Four of these carry a 36.5 kg spraying drone. Each leans outward by 20 degrees. Measure along its axis from the stop in the upper fitting.

All three fittings have 16 mm bores. The upper one, under the body, grips from 0 to 44 mm. A load bracket, tied to the opposite leg's, grips from 191 to about 220 mm. The lower one, on the skid, grips the last 33.5 mm, up to a stop at 444.4 mm. In the upper fitting and the bracket a 3 mm cross pin, pointing fore and aft, sets the position, at 10.5 and 204.4 mm.

Landings reach 2 g, sometimes on one skid first: then 358 N acts upward at the foot, 79 mm outside the bracket, while the load pulls the bracket down with 113 N, 28 mm inside the leg. Wet stubble and fertiliser are usual. 12,000 a year.

Landing on one skid bends the leg at the load bracket with 358 N x 79 mm + 113 N x 28 mm = 31 N m. A tube of 16 mm with a 1.5 mm wall has a section modulus of 227 mm³, so it sees 139 MPa. Drawn 6061-T6 yields at about 240 MPa, which leaves a margin of 1.7 for a leg of some 80 g.

The bores ask for a plain round outside, and drawn tube has it without machining. It is sawn to 444.4 mm, with both ends square against their stops.

Two 3 mm holes go straight through for the cross pins. They run fore and aft while the leg bends sideways, so they lie where the bending stress is nearly zero. A jig drills both, which keeps all four legs alike. Anodising keeps fertiliser off the metal.

The model, in FreeCAD:

```python
"""Leg."""

import math
import FreeCAD as App
import Part
from FreeCAD import Vector

ARM_Z = 477  # arm plane above the floor
BODY_KNEE = -25
LEG_D = 16
LEG_WALL = 1.5
SPLAY = 20
CUSHION_D = 34
SKID_Z = CUSHION_D / 2
FITTING_D = 21.6
LEG_STOP = 8
LEG_PIN_D = 3
LEG_PIN_Z = 18.5
TEE_STOP = 10.5
PLATE_Z = 235


def cos(angle):
    return math.cos(math.radians(angle))


LEG_TOP_Z = ARM_Z + BODY_KNEE
LEG_L = (LEG_TOP_Z - SKID_Z) / cos(SPLAY) - LEG_STOP - TEE_STOP
LEG_HOLES = (LEG_PIN_Z - LEG_STOP, (LEG_TOP_Z - PLATE_Z) / cos(SPLAY) - LEG_PIN_Z - LEG_STOP)


def ring(outside, bore, z0, z1):
    base = Vector(0, 0, z0)
    return Part.makeCylinder(outside / 2, z1 - z0, base).cut(Part.makeCylinder(bore / 2, z1 - z0, base))


def leg_pin_hole(z):
    return Part.makeCylinder(LEG_PIN_D / 2, 2 * FITTING_D, Vector(0, -FITTING_D, z), Vector(0, 1, 0))


leg = ring(LEG_D, LEG_D - 2 * LEG_WALL, 0, LEG_L)
leg = leg.cut([leg_pin_hole(z) for z in LEG_HOLES])

result = leg
Part.show(result)
```
